Above the fibre roof of a 1,700 °C furnace chamber, one member must hold up the roof's middle and also carry the insulator of a live braid. It lies on two steel straps, 60 mm wide, whose middles are 55 and 470 mm behind the front of the furnace's case, on which the door closes; M4 studs stand in them 9 mm either side of the centre line, at 75 and 490 mm. Three ceramic hangers of 8 mm diameter come up on the centre line at 162.5, 262.5 and 362.5 mm, each held by a 16 mm washer, and together pull at most 110 N; the insulator, 25 mm in diameter with a threaded M6 insert in its foot, needs a rearward-facing seat at 58.5 mm, with its axis 84.5 mm above the straps. A mica sheet lies 99 mm above the straps, element terminals nearby run at about 250 °C, and 60 are built a year.

Two jobs meet here: a span between two straps, and an upright seat at its front end. One blank of 2 mm galvanised sheet, laser-cut and folded, does both without a weld and needs no further coating.

The span is a channel 40 mm wide with flanges 20 mm high. With all 110 N at mid-span the moment is 110 x 415 / 4 = 11,400 N mm. At a hanger's hole the channel's section modulus is about 390 mm³, which gives 29 MPa. A flat strip of the same width and thickness has only 21 mm³ and would yield at 550 MPa. The flanges point up, so the web lies flat on the straps and the washers sit between them.

At the front the web turns up into a tongue 25 mm wide, as wide as the insulator. It ends 5.5 mm below the mica. The flanges start 10 mm behind the tongue's front face, which leaves its bend free. The hangers pass through 9 mm holes. The tongue's 6 mm hole takes an M6 x 10 press-in stud from the front, and the insulator screws on to it.

The part in FreeCAD (millimetres):

```python
"""Roof beam. Its upturned tongue carries the insulator of the cross braid."""

import FreeCAD as App
import Part
from FreeCAD import Vector

DECK_Z = 352
T = 1.5
TB = 2
CLEAR = {3: 3.4, 4: 4.5, 5: 5.5, 6: 6.6, 8: 9}  # ISO 273 medium
RIB_W = 40
RIB_H = 20
CH_H = 254
CH_L = 305
CH_Y = 110
BOARD = 50
SPACER_H = 20
HOT_Z = CH_H / 2 + BOARD
LINING_Z = HOT_Z + BOARD
CH_Z = DECK_Z + SPACER_H + T + LINING_Z  # the chamber's axis
TIE_YS = (55, 470)
TIE_W = 60
TIE_T = 2.5
BEAM_STUDS = [(s * 9, y + 20) for y in TIE_YS for s in (-1, 1)]
HANGERS = [(0, CH_Y + CH_L / 2 + k * 100) for k in (-1, 0, 1)]
HANGER_D = 8
LEG_PITCH = 36
STANDOUT = 100
ROOF_Z = CH_Z + LINING_Z
ELEMENT_YS = [CH_Y + CH_L / 2 + (2 * k - 3) * LEG_PITCH for k in range(4)]
FIRST_LEG = ELEMENT_YS[0] - LEG_PITCH / 2
BRAID_H = 20
BRAID_T = 4
BRAID_BOW = 46
BRAID_Z = ROOF_Z + STANDOUT - BRAID_H / 2 - 3
INSULATOR_D = 25
INSULATOR_H = 30
TONGUE_Y = FIRST_LEG - BRAID_BOW - BRAID_T / 2 - INSULATOR_H
AFT = Vector(0, 1, 0)
UP = Vector(0, 0, 1)


def drill(part, points, way, d, depth):
    return part.cut([Part.makeCylinder(d / 2, depth, Vector(*p), way) for p in points])


def bent(points, t, extent):
    """A bent sheet, inner radius t, extruded by the extent: the metal lies to the left of the points, as do the bends."""
    points = [Vector(*p) for p in points]
    normal = Vector(extent).normalize()
    lefts = [normal.cross((b - a).normalize()) for a, b in zip(points, points[1:])]
    mitres = [lefts[0], *((a + b) * (1 / (1 + a.dot(b))) for a, b in zip(lefts, lefts[1:])), lefts[-1]]
    left = [p + m * t for p, m in zip(points, mitres)]
    section = Part.Face(Part.makePolygon(points + left[::-1] + points[:1]))
    sheet = section.extrude(extent)
    for corners, r in ((left[1:-1], t), (points[1:-1], 2 * t)):
        middles = [p + extent * 0.5 for p in corners]
        edges = [e for e in sheet.Edges if any(e.CenterOfMass.distanceToPoint(m) < 1e-3 for m in middles)]
        sheet = sheet.makeFillet(r, edges)
    return sheet


w, y, z = RIB_W / 2, TONGUE_Y - TB, BRAID_Z - ROOF_Z - TIE_T
start, end = y + 5 * TB, TIE_YS[1] + TIE_W / 2
rib = bent([(-w, end, RIB_H), (-w, end, 0), (w, end, 0), (w, end, RIB_H)], TB, Vector(0, start - end, 0))
x = -INSULATOR_D / 2
tongue = bent([(x, y, z + 9), (x, y, 0), (x, start, 0)], TB, Vector(INSULATOR_D, 0, 0))
beam = rib.fuse(tongue).removeSplitter()
beam = drill(beam, [(0, y, z)], AFT, 6, TB)
beam = drill(beam, [(x, y, 0) for x, y in BEAM_STUDS], UP, CLEAR[4], TB)
beam = drill(beam, [(x, y, 0) for x, y in HANGERS], UP, CLEAR[HANGER_D], TB)

result = beam
Part.show(result)
```
